- A drive rail has a lengthwise opening in its roof. Two of these pieces, one from each side, close it against fingers, bedding and crumbs.
- A metal blade, 3 mm thick, stands up through the opening on the rail's centreline and travels 498 mm at 10 mm/s. The piece must let it pass and close behind it.
- The roof falls 12° to each side. Distances below are along the slope, from the centreline.
- Five M3 screws lie at 23 mm, spaced 104 mm apart and centred on the length.
- A metal strip, 588 mm long, covers the piece from about 10 mm outward, and clamps it on the rail's ledge from about 19 mm. Its side skirt leaves room to 36 mm.
- The drive is force-limited, so drag should be low.
- Wiped with disinfectant. 400 a year.

The piece must bend aside thousands of times and spring back, so it is cut from 1 mm silicone sheet. Silicone stays supple and stands disinfectant.

Its shape is a plain strip, 588 mm long like the one that clamps it. It reaches from 0.2 mm past the centreline to 33 mm outward, so that the two lips meet and close behind the blade. Half the blade is 1.5 mm, and each lip gives way to it by that much, which so soft a sheet does with little drag. Lips that ended at 1.2 mm would press on the blade by only 0.3 mm, but leave a gap of 2.4 mm, through which crumbs fall.

The lips alone don't keep a finger out. The metal strips leave 20 mm open between them, and a light push bends the silicone down to the blade's driven carriage, which runs about 5 mm below. So the designer of the metal strips is asked for a strip of 1 mm stainless sheet under each lip, on the same screws, 588 mm long and reaching from 2 mm to 33 mm from the centreline. Until these sheets are fitted, the opening isn't safe for fingers and the drive must not run. That leaves a slot of 4 mm, the most that ISO 13857 allows so near a moving part. The blade keeps 0.5 mm on each side and its carriage has 0.25 mm of side play, so the sheets are set to the blade with a feeler gauge. The metal strips stay at 10 mm, which lets the lips fold up beside the blade. The sheets lift the lips by 1 mm and so part them by 0.4 mm; the 0.2 mm by which each lip is drawn past the centreline makes up for this.

About 10 mm of it can bend upward and 2 mm downward, since the steel sheet holds the lip up from below; the rest is clamped. Five 3.4 mm holes take the M3 screws and keep the edge from creeping towards the blade. The outer edge stops 3 mm short of the skirt, so the sheet lies flat.

The model, in OpenSCAD:

```openscad
// Lip.

$fn = 96;

clear_3 = 3.4;  // clearance hole for M3
lip_t = 1;
lip_inner = -0.2;  // past the centreline, so that the lips meet on the 1 mm steel sheets that lift them
lip_outer = 33;
strip_length = 588;
strip_screws = 5;
strip_pitch = 104;
strip_screw_y = 23;
strip_holes = [for (k = [0 : strip_screws - 1]) (k - (strip_screws - 1) / 2) * strip_pitch];

module lip() {
    linear_extrude(lip_t)
        difference() {
            translate([-strip_length / 2, lip_inner])
                square([strip_length, lip_outer - lip_inner]);
            for (x = strip_holes)
                translate([x, strip_screw_y])
                    circle(d = clear_3);
        }
}

lip();
```
